This is the outlet fitting of a high-purity gas manifold: one end is butt-welded to an elbow of 9.53 mm outside and 0.89 mm wall, the other takes the customer's 1/4 in face-seal nut and metal gasket. Measured back from the sealing tip, the standard asks for a ring bead on 7.85 mm diameter, a plain nose 12.2 mm in diameter and 4.8 long, then a 9/16-18 UNF thread, with nothing larger than the thread for the first 15.7 mm. A fitter must be able to hold the piece with a spanner while he tightens the nut. It sees vacuum to 10 bar, 200 °C and metal-organic vapour. Yearly need: 200.

Turned in 316L, the bead, nose and thread come out true to one another, and the neck welds to its neighbour without a change of alloy. The bead is cut in one pass and stands 0.4 mm proud of the nose, so that it alone meets the gasket.

The thread ends in a 2.2 mm relief, which lets the tool run out before the hexagon. That hexagon, 15.88 across flats and 2.5 thick, starts exactly 15.7 from the tip and takes the tightening torque, which would otherwise twist the thin weld neck. Its corners are bevelled at 30° on both faces.

Behind it, 14.8 mm of 9.53 tube gives the weld head room. The neck is bored to 7.75 for the 0.89 wall; inside the hexagon the bore narrows to 4.6, which leaves 3.8 mm of metal round it in the nose to back the bead. The piece must not be tumbled, because that would dent the bead and round the weld end.

CAD program (CadQuery, mm):

```python
"""Male gland. z runs up from the weld end; the sealing tip is at z = MALE_L."""

from math import radians, tan
import cadquery as cq

BREAK = 0.3
THREAD_START = 0.7
POINT, HEX_BEVEL = 140, 30                      # drill point; turned bevel of the hexagon
PORT_D = 4.6
TUBE_D, TUBE_BORE = 9.53, 7.75
UNF_D = 14.29
UNF_RELIEF = 2.2
BEAD_D, BEAD_H, BEAD_R = 7.85, 0.4, 1
MALE_L, NOSE_D, NOSE_L, MALE_HEX_AT, MALE_AF, MALE_HEX_T, MALE_CORNERS = 33, 12.2, 4.8, 15.7, 15.88, 2.5, 18


def rod(d, z0, z1):
    return cq.Workplane("XY", origin=(0, 0, z0)).circle(d / 2).extrude(z1 - z0)


def turned(*points):
    """Revolves a half section, given as (diameter, z)."""
    half = cq.Workplane("XZ").polyline([(d / 2, z) for d, z in points]).close()
    return half.revolve(360, (0, 0, 0), (0, 1, 0))


def point_length(d):
    return d / 2 / tan(radians(POINT / 2))


def hexagon(af, z0, z1):
    corners = af / tan(radians(60)) * 2
    return cq.Workplane("XY", origin=(0, 0, z0)).polygon(6, corners).extrude(z1 - z0)


def bead(tip):
    return (
        cq.Workplane("XZ")
        .moveTo(BEAD_D / 2, tip - BEAD_R)
        .circle(BEAD_R)
        .revolve(360, (0, 0, 0), (0, 1, 0))
    )


hex_top = MALE_L - MALE_HEX_AT
hex_under, thread_top = hex_top - MALE_HEX_T, MALE_L - NOSE_L
land = MALE_AF - 2 * BREAK
bevel = (MALE_CORNERS - land) / 2 * tan(radians(HEX_BEVEL))

# across corners = across flats / cos(30)
hexagon_corners = MALE_AF / (tan(radians(60)) / 2)
nut = turned(
    (0, hex_under), (land, hex_under), (MALE_CORNERS, hex_under + bevel),
    (MALE_CORNERS, hex_top - bevel), (land, hex_top), (0, hex_top),
).intersect(cq.Workplane("XY").polygon(6, hexagon_corners).extrude(MALE_L))

nose = rod(NOSE_D, hex_top, MALE_L - BEAD_H).faces(">Z").edges().chamfer(BREAK)
thread = rod(UNF_D, hex_top + UNF_RELIEF, thread_top).faces(">Z").edges().chamfer(THREAD_START)

# A blind hole up from z = 0, with the drill's point.
drill = turned((0, 0), (TUBE_BORE, 0), (TUBE_BORE, hex_under), (0, hex_under + point_length(TUBE_BORE)))

result = (
    nut
    .union(rod(TUBE_D, 0, hex_under))
    .union(nose)
    .union(thread)
    .union(bead(MALE_L))
    .cut(rod(PORT_D, 0, MALE_L))
    .cut(drill)
)
```
